Where the coils of a servo motor leave the stator, neighbouring heads belong to different phases and lie side by side, with up to 700 V between them. Something must part them.

Heights are over the stack's end. A head is 4.1 mm wide and runs from 7.5 to 15.5 mm. Its outer side is curved to a radius of 29.3 mm. The next coil's head passes along that side for about 14 mm, leaving a gap of some 0.5 mm. The heads are then laced, taped and soaked in varnish, which must still get in. The drive cuts out at 155 °C in the winding.

Nine such places at each end of the stator make 18 in a motor, or 216,000 a year.

The gap is only 0.5 mm, so I use a sheet 0.2 mm thick; the rest fills with varnish.

What matters is the overhang, since a spark can creep round an edge. The piece is 10.5 mm high and stands from 6 to 16.5 mm over the stack: 1.5 mm below the heads and 1 mm above them. Along the curve it covers 42°, or 21.5 mm, for an overlap of about 14 mm, so both ends stand past it.

It is curved to the head's own 29.3 mm radius. A flat piece would spring away before the lacing holds it.

The outline is a plain rectangle, cut from PET film on a steel-rule die and then curved. The film is laminated with aramid to stand the winding's temperature. One shape serves both ends of the stator, as it has no left or right.

The model, in FreeCAD:

```python
"""Phase paper. It parts the heads of two phases, and stands past their overlap on every side; z is the axis of its curve, and z = 0 is its edge toward the shaft end, 6 mm over the stack at the motor's rear and 16.5 mm over it at the front."""

from math import cos, radians, sin

import FreeCAD as App
import Part
from FreeCAD import Vector

SLOTS = 18
COIL_SPAN = 3
SLOT_PITCH = 360 / SLOTS
VARNISH = 0.02
COIL_NECK = 6
COIL_W = 4.1
COIL_OUTER = 31.4
COIL_INNER = 24.4
PAPER_T = 0.2
PAPER_TOP = 16.5
PAPER_ARC = 42


def polar(radius, angle):
    return Vector(radius * cos(radians(angle)), radius * sin(radians(angle)), 0)


def coil_path(angle):
    """The middle of a coil's head, which winds inward from its first slot to its second."""
    return polar(COIL_OUTER + (COIL_INNER - COIL_OUTER) * angle / (COIL_SPAN * SLOT_PITCH), angle)


def head_arc():
    return Part.Arc(*(coil_path(k * COIL_SPAN * SLOT_PITCH / 2) for k in range(3))).toShape()


def paper_radius():
    return head_arc().Curve.Radius + COIL_W / 2 + VARNISH


inner = paper_radius()
outer = inner + PAPER_T
height = PAPER_TOP - COIL_NECK

profile = Part.Face(Part.makePolygon([
    Vector(inner, 0, 0),
    Vector(inner, 0, height),
    Vector(outer, 0, height),
    Vector(outer, 0, 0),
    Vector(inner, 0, 0),
]))
paper = profile.revolve(Vector(0, 0, 0), Vector(0, 0, 1), PAPER_ARC)

result = paper
Part.show(result)
```
